Two forged saddles of a scaffold coupler turn on each other, back to back, and this pin holds them together for life. Positions are along its axis, from the plane where the saddles meet.

- Each saddle has a 14.5 mm hole through a floor 7.5 mm thick. Zinc adds 0.07 mm to every face.
- Outside each floor is a 21 mm recess; a scaffold tube lies across it 14.5 mm from the datum. Nothing may touch the tube.
- A standard M10 washer (20 mm outside, 10.5 mm bore, 2 mm thick) goes on one end.
- The saddles turn fully by hand, with less than 1 mm of end play.
- Loads: 6 kN across the pin in use, with up to 17 kN of pull from tilting.
- 200,000 a year, used outdoors.

An ordinary rivet closed on the floors would swell in its holes and lock the saddles. This one has a shoulder, and its tail closes on the washer instead. The play then depends only on the shank's length: 15.9 mm against 15 mm of floor, so 0.9 mm bare and about 0.6 mm after zinc.

The shank is 14 mm and shears at 39 MPa under 6 kN. The tenon is 10.4 mm to suit the washer's bore, and 17 kN pulls it with 200 MPa. The made head is 20 mm across and 4.5 mm high. The tail is 16 mm across and 3.5 mm high; with the washer and all the play on its side it ends at 13.9 mm, 0.6 mm short of the tube.

I cold head it from C10C, which extrudes easily into the tenon and stays soft enough to form the tail, then zinc plate it.

CAD program (FreeCAD, mm):

```python
"""Swivel rivet."""

import FreeCAD as App
import Part
from FreeCAD import Vector

RECESS_Z = 7.5
SWIVEL_PLAY = 0.45  # between the bosses, and again under the made head; zinc takes a third of it
WASHER_BORE = 10.5
WASHER_T = 2
SWIVEL_RIVET = (20, 4.5), (14, 2 * (RECESS_Z + SWIVEL_PLAY)), (WASHER_BORE - 0.1, WASHER_T), (16, 3.5)
HEAD_R, TAIL_CHAMFER = 0.8, 1.5


def rivet(head, shank, *rest):
    """A rivet along z, with the middle of its shank at the origin and its made head below."""
    z = -shank[1] / 2 - head[1]
    steps = []
    for d, length in (head, shank, *rest):
        steps.append(Part.makeCylinder(d / 2, length, Vector(0, 0, z)))
        z += length
    pin = steps[0].multiFuse(steps[1:]).removeSplitter()
    head_rim = min(pin.Edges, key=lambda e: e.CenterOfMass.z)
    pin = pin.makeFillet(HEAD_R, [head_rim])
    tail_rim = max(pin.Edges, key=lambda e: e.CenterOfMass.z)
    return pin.makeChamfer(TAIL_CHAMFER, [tail_rim])


result = rivet(*SWIVEL_RIVET)
Part.show(result)
```
